A rover's deck is a 2 mm sheet, 750 mm wide, that would sag across its middle under payload, so a stiffener lies beneath it there, between two edge rails whose inner faces are 700 mm apart. It passes over the two body walls, 187.5 mm either side of the centre, in notches 32 mm wide that leave 10.5 mm under the sheet. From above come M5 screws at 310 mm either side of the centre and the M5 stud of a marker post at 95 mm to the right; each end may carry 220 N at its screw, and two of these stiffeners are needed a year.

The notches leave a low, wide space, so a flat bar of 30 x 10 mm fits with 2 mm to spare in width and 0.5 mm in height. Under load it settles onto the walls. I cut it to 699 mm, which leaves 0.5 mm at each rail.

The overhang beyond the wall sets the bending moment: 220 N x 122.5 mm = 27 N m on a section modulus of 500 mm³ gives 54 MPa. With both ends loaded, that moment runs unchanged from wall to wall, so the hole for the marker post decides the strength: it leaves 25 mm of the width, thus 417 mm³ and 65 MPa, well inside what 6061-T6 aluminium bears.

Stock flat bar already has the right section, so the work is two saw cuts and three M5 threads, at ±310 mm and at 95 mm. The threads run through the full 10 mm, which does away with loose nuts under the deck.

The model, in CadQuery:

```python
"""Centre bar."""

import cadquery as cq

BAR_T = 10
BAR_W = 30
RAIL_W = 20
RAIL_X = 360
BAR_SCREW_X = (-310, 310)
SHORT_STALKS = [(-RAIL_X, -300), (-RAIL_X, 364)]
LONG_STALKS = [(RAIL_X, -320), (95, 0), (RAIL_X, -40)]
STALKS = SHORT_STALKS + LONG_STALKS


def markers_on(y, markers):
    return [x for x, at in markers if at == y]


length = 2 * RAIL_X - RAIL_W - 1
holes = [*BAR_SCREW_X, *markers_on(0, STALKS)]

result = (
    cq.Workplane("XY")
    .rect(length, BAR_W)
    .extrude(-BAR_T)
    .faces(">Z")
    .workplane(origin=(0, 0, 0))
    .pushPoints([(x, 0) for x in holes])
    .hole(5)
)
```
